Inside a gripper's hollow spindle, this part carries the pull of a screw drive to two levers that move the jaws. It turns with the head. Distances are from the spindle's rear end.

- Two bushes with 8 mm bores guide it.
- The levers pivot 43.2 mm ahead, 14.25 mm either side of the axis. Their forks share one 3 x 8 mm pin on the axis; together they are 4 mm thick and 6.4 mm high, and tilt 13 degrees each way.
- The pin travels from 39.9 mm ahead (shut) to 46.5 mm ahead (open). At open, this part must stop against the spindle's end.
- Behind, it screws into a sleeve, M22 x 0.75, and clamps a bearing's 21 mm outer ring there. A nut, 16.5 mm across, stands 2.5 mm ahead of that bearing.
- The lead screw turns in place and ends 8.8 mm behind the spindle.
- Load 336 N, either way. Greased, indoors. 500 pieces a year.

The open position sets the length: the flange touches the spindle when the pin is 46.5 mm ahead, so that is the distance from flange face to pin.

One piece of 303 stainless, turned against the tailstock, keeps shank and flange true to each other. The shank is 7.96 mm, a 0.04 mm running clearance in the bushes.

The front is slotted 4.1 mm wide and 8.3 mm deep. The slot ends 4.8 mm behind the pin, while the tilted forks reach 4.2 mm. About 7.7 mm² of steel remains beside the pin hole, so the mean stress there is 336 / 7.7 = 44 MPa.

The flange is 4.5 mm thick and threaded outside. A recess, 18 mm across and 3 mm deep, clears the nut by 0.5 mm and leaves a rim that presses on the outer ring only. The 1.5 mm web keeps 0.7 mm from the lead screw's end when the jaws are shut. It is the most stressed section: bent between shank and rim, it sees 0.49 x 336 / 1.5² = 73 MPa if the rim stays flat, and 0.89 x 336 / 1.5² = 133 MPa if the rim tilts freely. Annealed 303 yields at 190 MPa or more, so the web holds.

CAD program (build123d, mm):

```python
"""Push rod. The origin is on the axis, in the flange's front face, which meets the spindle's rear end at open; +Z points back, to the lead screw."""

from build123d import *

LEAD_IN = 0.5
DOWEL_PRESS = 2.98
SLOT_W = 4.1
SLOT_R = 1.6
ROD_D, ROD_PLAY, ROD_REACH, ROD_NOSE, CLEVIS_DEPTH = 8, 0.04, 46.5, 3.5, 8.3
ROD_FLANGE_D, ROD_FLANGE_T, ROD_RECESS_D, ROD_WEB = 22, 4.5, 18, 1.5


def turned(*points):
    """A solid of revolution about Z, from (diameter, z) corners."""
    with BuildPart() as part:
        with BuildSketch(Plane.XZ):
            Polygon(*[(d / 2, z) for d, z in points], align=None)
        revolve(axis=Axis.Z)
    return part.part


def lead_in(length, width, radius, size):
    """The room of the chamfer round a pocket that goes down from z = 0."""
    with BuildPart() as part:
        with BuildSketch():
            RectangleRounded(length + 2 * size, width + 2 * size, radius + size)
        extrude(amount=-size, taper=45)
    return part.part


def side_plane(angle, distance):
    """A side face that looks along angle (0 is +X); its y is the piece's Z."""
    return Plane.YZ.rotated((0, 0, angle)).offset(distance)


d, tip = ROD_D - ROD_PLAY, -ROD_REACH - ROD_NOSE
with BuildPart() as part:
    add(turned((0, tip), (d - 2 * LEAD_IN, tip), (d, tip + LEAD_IN), (d, 0), (ROD_FLANGE_D - 2 * LEAD_IN, 0), (ROD_FLANGE_D, LEAD_IN),
               (ROD_FLANGE_D, ROD_FLANGE_T - LEAD_IN), (ROD_FLANGE_D - 2 * LEAD_IN, ROD_FLANGE_T),
               (ROD_RECESS_D, ROD_FLANGE_T), (ROD_RECESS_D, ROD_WEB), (0, ROD_WEB)))
    with Locations((0, 0, tip)):
        Box(ROD_D, SLOT_W, 2 * CLEVIS_DEPTH, mode=Mode.SUBTRACT)
        with Locations(Rot(180, 0, 0)):
            add(lead_in(2 * ROD_D, SLOT_W, SLOT_R, LEAD_IN), mode=Mode.SUBTRACT)
    with Locations(side_plane(90, 0)), Locations((0, -ROD_REACH)):
        Cylinder(DOWEL_PRESS / 2, ROD_D, mode=Mode.SUBTRACT)

result = part.part
```
